We need the glowing side windows for the right of a toy helicopter's cockpit, lit from inside by LEDs. Datum in mm: x from the nose, z from the floor, y from the middle plane.

The shell is 1.5 thick. At z 45 its outside lies at y 19.1, 21.5, 23.7 and 24.8 for x 35, 50, 70 and 90; it leans in by 3.3·((z−45)/44)². Its two openings have corners (x, z):
- front: (32, 44.4) (39.3, 57.6) (49.4, 59.3) (52.4, 54.9) (43.6, 43.5) (33.7, 42)
- rear: (58, 66.7) (70.6, 83.7) (80.8, 83.6) (83, 80) (75.4, 67) (62.2, 62)

The shell has 2 mm pegs at (47.5, 43), (66, 59) and (83.5, 73), and a screw well 6.6 across at (55.5, 63). A roof window slides in over the top edge; its inner face is 2.7 under the skin. Children press on the panes. 200,000 a year.

Light must spread evenly, so I take milky polypropylene, which also gives under a thumb without cracking. Both windows come as one injection moulding, drawn sideways, because a single part on three pegs is quicker to fit than two panes.

A flange a little over 1.1 mm thick lies behind the shell with 0.1 mm of play. From it the panes rise into the openings, 0.1 mm smaller all round, and stop 0.2 mm below the skin, so the shell's frame takes the knocks. They are solid, about 2.6 mm thick, which hides the LEDs.

The peg holes are 2.2 mm. The polypropylene will not weld to the pegs, so their ends are headed over it with heat. The screw well passes through a 7.2 mm hole, with a slot of about 5.5 mm from there to the top edge. That edge stays 0.4 mm below the roof window's inner face, so the roof window slides over it and is backed by it.

The pegs alone would not stand up to a child's thumb: the three lie within 0.5 mm of one straight line, the panes reach 16 mm above it and the flange less than 4 mm below it, so a press at a pane's upper edge would tip it in and pull on the pegs with at least (16 + 4)/4 = 5 times its force. Two round stops, 4 mm thick at the root, therefore reach from this part straight across the cabin, at (35.8, 54.5) and (75, 84.4). They end about 0.2 mm short of the left windows, which are one piece with the roof window and lie against the left shell, so that shell takes the press. The stops lie along the draw and taper by half a degree. The rear one covers about 1 mm of its pane's top edge, where it may show as a faint shadow.

With the stops, the press that is hardest on a peg is at the front pane's corner (33.7, 42), 10.4 mm outside the line from the front stop to the first peg. The flange then bears on the shell near the second peg, 24.4 mm inside that line, so stop and first peg together carry 1 + 10.4/24.4 = 1.4 times the press, of which the peg has 0.9. The longer stop is 37 mm long and 3.7 mm thick on average; with a modulus of 1300 N/mm² and both ends free to turn, it buckles at π²·1300·9.2/37² = 86 N.

The model, in build123d:

```python
"""Right cockpit glazing."""

import math
from functools import cache
from build123d import *

WALL = 1.5
DRAFT = 1  # degrees
PAST = 2  # bodies are drawn this far across the seam, the middle plane
GROOVE = 0.5
STATIONS = (5, 20, 35, 50, 70, 90, 115, 138, 152, 175, 203, 245)
HALF_WIDTH = (13.8, 16.5, 19.1, 21.5, 23.7, 24.8, 25, 24.6, 22.6, 17.9, 12.9, 6.6)
WIDEST_Z, TUMBLEHOME = 45, 3.3  # the sides lean in by this much 44 above their widest line
BELLY_Z = 17.1
CABIN = ((15.5, 15.8), (15.5, 36.2), (18.6, 36.6), (32.8, 64.7, 3.8), (49.8, 69.6, 1), (66.4, 89.8, 2.2), (103.6, 90.3, 1.5), (107.5, 74), (140, 55), (168, 40), (167, BELLY_Z + 0.9, 2), (34, BELLY_Z + 1.8))
CABIN_CROWN = (0, 0, 2.2, 2.4, 1.9, 0.6, 0, 0, 0, 0, 0, 0)
SHOULDER = ((100, 50), (100, 79.6), (139, 79.2, 5), (146.5, 64), (146.5, 50))
SHOULDER_EDGE_Z = 77
BOOM = ((135, 30), (135, 66), (237.5, 63.8, 1.5), (238, 46.5, 2), (160, 32.6))
BOOM_EDGE_Z = 62.4
BOOM_CREASE = (-50, -45, -40, -35, -30, -20, -5, 14, 27, 42, 47.8, 52.5)  # height at each station below which the boom tucks in
BOOM_TUCK = 0.35
FRONT_WINDOW = ((32, 44.4), (39.3, 57.6), (49.4, 59.3), (52.4, 54.9), (43.6, 43.5), (33.7, 42))
REAR_WINDOW = ((58, 66.7), (70.6, 83.7), (80.8, 83.6), (83, 80), (75.4, 67), (62.2, 62))
PANES = (((21.7, 42.6), (31.5, 61.2), 14.5, 15.8), ((37.6, 66), (46.2, 68.5), 16.6, 18.2), ((52.6, 72.9), (65, 87.8), 18.3, 16.6))  # two ends on the seam, and the half width at each
PORT_X = 21.3
PORT_Z = 27.3
PLAY = 0.1
GLAZING = 1.1
PANE_SUNK = 0.2
LINING = WALL + PLAY + GLAZING  # the depth of its inner face
HOOD_ZONE = ((16, 40), (60, 96), (69, 96), (69.4, 86), (83, 86), (85.6, 80), (87, 71), (68, 55.6), (61, 55), (50.6, 40))
COCKPIT_STAKES = ((47.5, 43), (66, 59), (83.5, 73))
STAKE_R = 1
LEDGE_GAP = 0.4  # the centre panes slide in over the edge of the right cockpit glazing, which backs them
STOPS, STOP_R = ((35.8, 54.5, 15.7), (75, 84.4, 18.1)), 2  # (x, z, reach beyond the seam): they meet the left windows when a thumb presses the upper edge
STOP_ROOT = 1.15  # further from the seam than the reach, within the flange
SHELL_SCREWS = ((PORT_X, PORT_Z), (55.5, 63), (76, 91.4), (162.4, 31), (216, 48), (229.8, 87.6))
WELL_R = 2


def outline(corners):
    """A closed wire in XY through corners (u, v) or (u, v, radius)."""
    marks = []
    for k, corner in enumerate(corners):
        at = Vector(*corner[:2])
        if len(corner) == 2:
            marks.append((at,))
            continue
        back, on = ((Vector(*corners[i % len(corners)][:2]) - at).normalized() for i in (k - 1, k + 1))
        half = math.radians(back.get_angle(on)) / 2
        run = corner[2] / math.tan(half)
        marks.append((at + back * run, at + (back + on).normalized() * corner[2] * (1 / math.sin(half) - 1), at + on * run))
    edges = []
    for mark, after in zip(marks, marks[1:] + marks[:1]):
        if len(mark) == 3:
            edges.append(Edge.make_three_point_arc(*mark))
        edges.append(Edge.make_line(mark[-1], after[0]))
    return Wire(edges)


def inset(corners, gaps):
    """The corners with each edge moved inward by its gap (one number for all)."""
    count = len(corners)
    gaps = gaps if isinstance(gaps, (list, tuple)) else [gaps] * count
    at = [Vector(*corner[:2]) for corner in corners]
    sense = math.copysign(1, sum(a.cross(b).Z for a, b in zip(at, at[1:] + at[:1])))
    inward = [Vector(0, 0, sense).cross(b - a).normalized() for a, b in zip(at, at[1:] + at[:1])]
    moved = []
    for k, corner in enumerate(corners):
        m, n, g, h = inward[k - 1], inward[k], gaps[k - 1], gaps[k]
        turn = m.cross(n).Z
        point = (corner[0] + (g * n.Y - h * m.Y) / turn, corner[1] + (h * m.X - g * n.X) / turn)
        moved.append(point + tuple(max(r - math.copysign(1, turn * sense) * min(g, h), 0.4) for r in corner[2:]))
    return moved


def oblong(u0, u1, v0, v1, *radius):
    return [(u0, v0, *radius), (u0, v1, *radius), (u1, v1, *radius), (u1, v0, *radius)]


def prism(corners, start, end, draft=0, plane=Plane.XY):
    """The outline at start, drawn to end along the plane's normal; it narrows by the draft."""
    small = inset(corners, abs(end - start) * math.tan(math.radians(draft)))
    if not draft:
        return Solid.extrude(plane.offset(start) * Face(outline(corners)), plane.z_dir * (end - start))
    return Solid.make_loft([plane.offset(start) * outline(corners), plane.offset(end) * outline(small)], ruled=True)


def post(u, v, radius, start, end, draft=0, plane=Plane.XY):
    """A round of that radius at start, drawn to end along the plane's normal; it narrows by the draft."""
    foot = Plane(plane.from_local_coords((u, v, start)), x_dir=plane.x_dir, z_dir=plane.z_dir * math.copysign(1, end - start))
    length = abs(end - start)
    return Solid.make_cone(radius, radius - length * math.tan(math.radians(draft)), length, foot) if draft else Solid.make_cylinder(radius, length, foot)


def stroke(a, b, width=GROOVE):
    """The outline of a straight line of that width."""
    along = (Vector(*b) - Vector(*a)).normalized() * (width / 2)
    return [(p[0] + s * along.X - t * along.Y, p[1] + s * along.Y + t * along.X) for p, s, t in ((a, -0.5, 1), (b, 0.5, 1), (b, 0.5, -1), (a, -0.5, -1))]


SIDE = Plane.XZ  # its normal points out of the left side
OUT = 45  # beyond the skin


def slab(profile, half=30, depth=0, crowns=None):
    """A side profile drawn out from the seam with draft and crowned edges."""
    levels = (-PAST, half / 2, half) if crowns else (-PAST, half)
    crowns = crowns or [0] * len(profile)
    slope = math.tan(math.radians(DRAFT))
    return Solid.make_loft([SIDE.offset(y) * outline(inset(profile, [depth * math.hypot(1, c * y / 200) + y * slope + c * (y / 20) ** 2 for c in crowns])) for y in levels], ruled=len(levels) == 2)


def flank(levels, ruled=True):
    """What lies inside a side that is lofted through plan curves: (z, half width at each station)."""
    wires = []
    for z, widths in levels:
        points = [Vector(x, -w, z) for x, w in zip(STATIONS, widths)]
        corners = (points[-1], Vector(STATIONS[-1], OUT, z), Vector(STATIONS[0], OUT, z), points[0])
        wires.append(Wire([Edge.make_spline(points, parameters=list(STATIONS)), *(Edge.make_line(a, b) for a, b in zip(corners, corners[1:]))]))
    return Solid.make_loft(wires, ruled)


def widths_at(z, depth):
    return [w - TUMBLEHOME * ((z - WIDEST_Z) / 44) ** 2 - depth for w in HALF_WIDTH]


@cache
def side(depth=0):
    return flank([(z, widths_at(z, depth)) for z in (WIDEST_Z - 55, WIDEST_Z, WIDEST_Z + 55)], ruled=False)


def bevel(edge_z, depth):
    """Inside the 45 degree edge that begins at edge_z."""
    return flank([(edge_z + rise, widths_at(edge_z, 1.41 * depth + rise)) for rise in (-15, 8)]).fuse(prism(oblong(100, 244, -40, 40), 10, edge_z - 10))


def outer_edges(part):
    """The edges round the face that lies furthest out."""
    return min(part.faces(), key=lambda f: f.center().Y).edges()


@cache
def hull(depth=0):
    """Cabin, shoulder and boom."""
    tuck = flank([(z, [w - 1.06 * depth + BOOM_TUCK * (z - crease) for w, crease in zip(widths_at(WIDEST_Z, 0), BOOM_CREASE)]) for z in (25, 70)])
    with BuildPart() as body:
        add(slab(BOOM, depth=depth) & bevel(BOOM_EDGE_Z, depth) & tuck)
        add(slab(SHOULDER, depth=depth) & bevel(SHOULDER_EDGE_Z, depth))
        add(slab(CABIN, depth=depth, crowns=CABIN_CROWN))
        add(side(depth), mode=Mode.INTERSECT)
        if not depth:
            fillet([e for e in outer_edges(body.part) if e.center().X < 107 and e.center().Z > 36.2 and e.center().X > 19], 0.8)
    return body.part


def through(corners, start=4):
    """An outline on the side, drawn out through the skin."""
    return prism(corners, start, OUT, plane=SIDE)


def disc(x, z, radius, start=4):
    return post(x, z, radius, start, OUT, plane=SIDE)


def pane_cutters(play=0):
    """The three centre windows, across the seam."""
    cutters = []
    for a, b, half_a, half_b in PANES:
        along = Vector(b[0] - a[0], 0, b[1] - a[1])
        face = Plane((a[0], 0, a[1]), x_dir=along, z_dir=along.cross(Vector(0, 1, 0)))
        cutters.append(prism(inset(((-0.05, PAST + 1), (0.3, -half_a, 0.6), (along.length - 0.3, -half_b, 0.6), (along.length + 0.05, PAST + 1)), play), -5, 3, plane=face))
    return cutters


@cache
def hood_lining():
    """Inside the cockpit glazing's flank; it leans in all the way up."""
    return flank([(20, widths_at(WIDEST_Z, LINING - 0.5)), *((z, widths_at(z, LINING + 0.05)) for z in (62, 76, 92))])


def stake_holes(stakes):
    return [disc(x, z, STAKE_R + PLAY) for x, z in stakes]


def under_roof(depth):
    """The left half of the cabin below its sloping front and its roof, out through the side."""
    foot = CABIN[2][0] - (CABIN[2][1] - 25) * (CABIN[3][0] - CABIN[2][0]) / (CABIN[3][1] - CABIN[2][1])
    return slab(((foot, 25), *CABIN[3:6], (100, CABIN[6][1]), (102, 25)), depth=depth, crowns=(*CABIN_CROWN[2:6], 0, 0)).split(SIDE, Keep.TOP)


@cache
def hood_forms():
    """Outside and inside of the cockpit glazing's left half."""
    x, z = SHELL_SCREWS[1]
    with BuildPart() as outside:
        add(hull(WALL + PLAY) & slab(HOOD_ZONE))
        add([hull(PANE_SUNK) & cutter for cutter in (through(inset(FRONT_WINDOW, PLAY), 10), through(inset(REAR_WINDOW, PLAY), 10), *pane_cutters(PLAY))])
        add([disc(x, z, WELL_R + 1.6, -3), prism(stroke((x, z), (x - 7.5, z + 6.6), 5), 7, 30, -DRAFT, SIDE)] + stake_holes(COCKPIT_STAKES), mode=Mode.SUBTRACT)
        split(bisect_by=SIDE, keep=Keep.TOP)
    return outside.part, under_roof(LINING) & hood_lining()


with BuildPart() as glazing:
    add(hood_forms()[0] & under_roof(LINING + LEDGE_GAP))
    add(hood_lining(), mode=Mode.SUBTRACT)
    add([post(x, z, STOP_R, reach + STOP_ROOT, -reach, DRAFT / 2, SIDE) for x, z, reach in STOPS])
    mirror(about=SIDE, mode=Mode.REPLACE)

result = glazing.part
```
